Design the outer shell of an incubator's fold-down door. Datum: centreline, lower edge, front face.

- **Room inside the trims:** 991 × 549 mm.
- **Window:** 436 × 286 mm, centred 269 mm up. Its glazing, 460 × 310 mm and 28 mm thick with seals, is squeezed by 0.4 mm between shell and rear lining.
- **Lining:** screwed on at ±467 mm, 29, 134, 274, 414 and 519 mm up; its flanges lie inside the shell's top and bottom.
- **Catch strikes and magnet:** on the rear, 480 to 483 mm from the centreline. Each side has a strike, screwed on 457 and 481 mm up; the magnet is on the right, seen from the front, screwed on 515 and 537 mm up.
- **Hinge:** under the lower edge, six screws 160 mm apart, 19.5 mm back. They pass through the shell and bite in the lining's lower flange.
- **Stays:** a lug on each side, two M5 screws 13 mm back, 158 and 180 mm up.
- **Trims:** screwed from behind at ±447 mm, 44, 64, 474 and 494 mm up.

The door weighs 16.8 kg. Open and level, it takes 200 N anywhere on its edge; one stay then pulls with 1,110 N, in the plane of the door's side. 400 a year.

A shallow tray of 1.2 mm DC01 steel, 990 × 548 mm, holds the glazing and carries hinge, stays and trims. It is laser-cut, bent and powder-coated, so 400 a year need no press tool.

The glazing sets the depth. Its 28 mm less 0.4 mm of squeeze leaves 27.6 mm behind the front sheet, so the tray is 28.8 mm deep. The window opening has 25 mm corners, and the glass laps it by 12 mm all round.

At each side the sheet turns inward again by 35 mm. These returns reach from 460 to 495 mm off the centreline, so they take the lining screws, the strikes and the magnet. They also make a channel of each side, which stiffens the door against a load on one corner. Top and bottom have no returns, which leaves the way free for the lining's flanges.

The stay lugs sit on the side walls, where the pull runs along the sheet and hardly bends it. Clinch nuts in 6.4 mm holes give their M5 screws a full thread. The open cut edges are broken by 0.3 mm.

The model, in build123d:

```python
"""Door pan.

The brief's datum lies at x = 46 (front face), y = 500 (centreline) and z = 146 (lower edge).
x points to the front, y to the right as seen from the front, and z up.
"""

import math
from itertools import pairwise
from build123d import *

FRONT = (1, 0, 0)
REAR = (-1, 0, 0)
RIGHT = (0, 1, 0)
UP = (0, 0, 1)
SIDES = (-1, 1)
CUT = Mode.SUBTRACT
CLEAR = {2.9: 3.2, 3: 3.4, 3.5: 4, 4: 4.5, 4.2: 4.5, 4.8: 5.5, 5: 5.5, 6: 6.6, 8: 9, 12: 13.5}  # hole for each screw
PILOT = {2.9: 2.2, 3.5: 2.7, 4.2: 3.3, 4.8: 3.8}  # core hole for each tapping screw
EDGE_BREAK = 0.3  # by hand, on the open cut edges of pieces that are too large to tumble
CLINCH = {4: (5.4, 7.9, 2), 5: (6.4, 8.7, 2), 6: (8.7, 11, 4)}  # shank, body and height of each clinch nut
WIDTH = 1270
THIN_T = 1.2
SEAM = 0.2
MID = 500
DOOR_W, FASCIA_Y, PAN_IN, PAN_Z, FACE_X, LINING_X = 1000, (1004, WIDTH), 5, (146, 694), 46, 16
DOOR_BACK, DOOR_HALF, DOOR_RETURN, LINING_HALF = LINING_X + THIN_T, DOOR_W / 2 - PAN_IN, 35, 474
WINDOW_Z = 415
WINDOW = (436, 286)
WINDOW_R = 25
TRIM_BACK = 17
TRIM_T = 2.7
TRIM_DRAFT = 3
TRIM_LEAN = math.tan(math.radians(TRIM_DRAFT))
BLOCK_Z = (200, 630)
BLOCK_HOLES = [(0, 49, -10), (0, 49, 10)]
BLOCK_IN = TRIM_T + SEAM + (FACE_X - TRIM_BACK) * TRIM_LEAN
HINGE_T = 1.5
KNUCKLE = 7
HINGE_HOLE = 23
HINGE = (KNUCKLE / 2, MID, PAN_Z[0] - HINGE_T + KNUCKLE / 2)
HINGE_SCREWS = [k * 160 - 400 for k in range(6)]
LEAF_SCREWS = [(HINGE[0] + HINGE_HOLE, MID + y, PAN_Z[0] - HINGE_T) for y in HINGE_SCREWS]
RETAINER_W, RETAINER_X, RETAINER_Z = 14, LINING_X - THIN_T, (175, 684)  # screwed strips frame the lining, outside the gasket
RETAINER_Y = LINING_HALF - RETAINER_W / 2
SIDE_FIXINGS = (RETAINER_Z[0], 280, 420, 560, 665)
LINING_SCREWS = [(RETAINER_X, MID + s * RETAINER_Y, z) for s in SIDES for z in SIDE_FIXINGS]
CATCH_Y = 480
CATCH_Z = 615
STRIKE_PITCH = 24
STRIKE_SCREWS = [(DOOR_BACK - 1.5, MID + s * CATCH_Y, CATCH_Z + k * STRIKE_PITCH / 2) for s in SIDES for k in SIDES]
MAGNET = (DOOR_BACK, 983, 672)
MAGNET_PITCH = 22
MAGNET_SCREWS = [(DOOR_BACK - 2, MAGNET[1], MAGNET[2] + s * MAGNET_PITCH / 2) for s in SIDES]
LUG_HOLES = [(33, 304), (33, 326)]


def on(point, way=UP, along=None):
    """A place whose z points along way."""
    return Plane(point, along or (RIGHT if way in (FRONT, REAR) else FRONT), way).location


def spot(place, x=0, y=0, z=0):
    return tuple((place * Pos(x, y, z)).position)


def about(middle, size):
    return middle - size / 2, middle + size / 2


def holes(points, way, d, reach=8):
    with Locations(*[on(p, way) for p in points]):
        Cylinder(d / 2, 2 * reach, mode=CUT)


def window(place, size, r=0, reach=8):
    """Cuts an opening with round corners."""
    with BuildPart(mode=Mode.PRIVATE) as tool:
        Box(*size, 2 * reach)
        if r:
            fillet(tool.edges().filter_by(Axis.Z), r)
    add(place * tool.part, mode=CUT)


def folded(plane, span, corners, t, r=None):
    """Bent sheet that lies to the left of the line through corners, and runs square to their plane over span."""
    r, points = r or t, [Vector(*c) for c in corners]
    lefts = [(b - a).normalized().rotate(Axis.Z, 90) for a, b in pairwise(points)]
    other = [p + (a + b) * t / (1 + a.dot(b)) for p, a, b in zip(points, lefts[:1] + lefts, lefts + lefts[-1:])]
    outer = [a.cross(b).Z > 0 for a, b in pairwise(lefts)]
    way = Vector([abs(v) for v in plane.z_dir])
    with BuildPart() as sheet:
        with BuildSketch(Plane(way * min(span), plane.x_dir, plane.z_dir)):
            with BuildLine():
                FilletPolyline(*points, radius=[r + t * k for k in outer])
                FilletPolyline(*other, radius=[r + t * (not k) for k in outer])
                Line(points[0], other[0])
                Line(points[-1], other[-1])
            make_face()
        extrude(amount=abs(span[1] - span[0]), dir=way)
    return sheet.part


DOOR_BLOCKS, FASCIA_BLOCKS = ([Pos(FACE_X, y - s * BLOCK_IN, z) * Rot(90 + 90 * s, 0, 0) for z in BLOCK_Z for y, s in zip(span, SIDES)]
                              for span in ((0, DOOR_W), FASCIA_Y))
DOOR_BLOCK_SCREWS, FASCIA_BLOCK_SCREWS = ([spot(b, -THIN_T, y, z) for b in blocks for _, y, z in BLOCK_HOLES]
                                          for blocks in (DOOR_BLOCKS, FASCIA_BLOCKS))


def stay_point(p, s, y):
    return p[0], MID + s * y, p[1]


deburred = True

(y0, y1), (z0, z1), corner = about(MID, 2 * DOOR_HALF), PAN_Z, 2 * THIN_T
with BuildPart() as pan:
    section = [(DOOR_BACK, y0 + DOOR_RETURN), (DOOR_BACK, y0), (FACE_X, y0), (FACE_X, y1), (DOOR_BACK, y1), (DOOR_BACK, y1 - DOOR_RETURN)]
    add(folded(Plane.XY, (z0 + corner, z1 - corner), section, THIN_T))
    add(folded(Plane.XZ, (y0 + corner, y1 - corner), [(DOOR_BACK, z0), (FACE_X, z0), (FACE_X, z1), (DOOR_BACK, z1)], THIN_T))
    window(on((FACE_X, MID, WINDOW_Z), FRONT), WINDOW, WINDOW_R)
    if deburred:
        low_rim, *_, top_rim = pan.faces().filter_by(Axis.X).sort_by(Axis.Z)
        chamfer(low_rim.edges() + top_rim.edges() + pan.faces().sort_by(Axis.X)[-1].inner_wires().edges(), EDGE_BREAK)
    holes(DOOR_BLOCK_SCREWS, FRONT, CLEAR[4.2])
    holes(LEAF_SCREWS, UP, CLEAR[4.2])
    holes(LINING_SCREWS + STRIKE_SCREWS + MAGNET_SCREWS, FRONT, PILOT[2.9])
    holes([stay_point(p, s, DOOR_HALF) for s in SIDES for p in LUG_HOLES], RIGHT, CLINCH[5][0])

result = pan.part
```
